- Holds a circuit board flat above a disk drive's recording module and steadies the upper edge of the upright motherboard.
- Datum: top of the chassis bulkhead, at its rear face and the drive's mid-plane; (forward, right, up) in mm, seen from the front.
- Bulkhead: an 18 wide steel flange with M3 threads at (12, -50) and (12, 60).
- Board above: 212 × 180, at most 0.3 kg, underside at height 12, M3 fixings at (-56, -68), (-56, 84), (142, -68), (142, 84). Its cable headers hang down at (-27, -54) and (111, 74), each within 40 × 12.
- Motherboard: inner face at -82 across; M3 screws enter it from outside at (-25, -8 up) and (145, -8 up).
- A lug of the module, 19 long and 11 wide, rises to height 1.5 at (124, -31) and may sway 6 each way.
- It must come off for access to the module.
- 4,000 a year.

Two boards at right angles and a removable joint suit a bent sheet. I use 1.5 mm DC01 steel, laser cut, bent and zinc plated.

The flat top is 227 mm long and 175.5 mm wide, so all four board fixings land on it. Both long edges turn down, 16 mm on the motherboard's side and 10 mm on the other. They stiffen the sheet, which reaches about 150 mm forward of the bulkhead screws. The deeper lip also takes the two M3 standoffs for the motherboard, 8 mm below the bulkhead's top.

Holes of 4.2 mm take self-clinching standoffs for the board above, and two 3.4 mm holes pass the bulkhead screws.

Openings of 44 × 14 mm under the headers let the cables through. A 32 × 28 mm opening surrounds the module's lug and leaves at least 6.5 mm for its sway.

The part in OpenSCAD (millimetres):

```openscad
/*
Top bracket. x runs forward from the drive's rear panel, 135 behind the bulkhead's rear face; y and z start at the brief's datum.
*/

$fn = 96;
eps = 0.01;

T = 2;
THIN = 1.5;
BULKHEAD_X = 135;
BULKHEAD_Y = [-78, 94];
BULKHEAD_TOP = 238;
BRACKET_X = [72, 299];
BRACKET_R = 98;
BRACKET_LIP = [16, 10];
BRACKET_SCREWS = [for (y = [-50, 60]) [BULKHEAD_X + 12, y]];
CLINCH = [4.2, 6.3, 1.5];  // self-clinching M3 nut: hole, body, height
RW_AT = [178, 8];
RW_HOLES = [for (u = [-99, 99], v = [-76, 76]) [u, v]];
MOTHER_SCREWS = [for (x = [110, 280]) [x, 230]];
RW_HEADERS = [[-70, 62], [68, -66]];  // bus, heads
SPINDLE = [393, 60, 130];
LUGS = [for (p = [[112.5, 50], [-134, 100]], s = [1, -1]) [p[0], s * p[1]]];
LUG_Z = [86, 91];

left = BULKHEAD_Y[0] + T - THIN;

function about(middle, points) = [for (p = points) middle + p];

// Cutters through the sheet; size is width, height and corner radius.
module pocket(points, size) {
    radius = size[2];
    for (p = points)
        translate([p[0], p[1], -eps])
            linear_extrude(THIN + 2 * eps)
                offset(r = radius)
                    square([size[0] - 2 * radius, size[1] - 2 * radius], center = true);
}

module holes(points, d) {
    for (p = points)
        translate([p[0], p[1], -eps])
            cylinder(d = d, h = THIN + 2 * eps);
}

// Area under a skin of the sheet, with bend radius r, down to z = bottom.
module under(r, bottom) {
    y0 = left + 2 * THIN;
    y1 = BRACKET_R - 2 * THIN;
    hull() {
        for (y = [y0, y1])
            translate([y, -THIN])
                circle(r);
        translate([y0 - r, bottom])
            square([y1 - y0 + 2 * r, -THIN - bottom]);
    }
}

module section() {
    bottom = THIN - BRACKET_LIP[0];
    difference() {
        under(2 * THIN, bottom);
        under(THIN, bottom - eps);
        // the right lip is shorter
        translate([BRACKET_R - THIN - eps, bottom - eps])
            square([THIN + 2 * eps, BRACKET_LIP[0] - BRACKET_LIP[1] + eps]);
    }
}

module bracket() {
    difference() {
        translate([BRACKET_X[0], 0, 0])
            rotate([90, 0, 90])
                linear_extrude(BRACKET_X[1] - BRACKET_X[0])
                    section();

        holes(about(RW_AT, RW_HOLES), 4.2);
        holes(BRACKET_SCREWS, 3.4);
        pocket(about(RW_AT, [for (h = RW_HEADERS) [h[0], -h[1]]]), [44, 14, 3]);  // under the headers
        pocket([[SPINDLE[0] + LUGS[2][0], SPINDLE[1] - LUG_Z[1]]], [32, 28, 6]);  // over the module's lug

        for (p = MOTHER_SCREWS)
            translate([p[0], left - eps, p[1] - BULKHEAD_TOP])
                rotate([-90, 0, 0])
                    cylinder(d = CLINCH[0], h = THIN + 2 * eps);
    }
}

bracket();
```
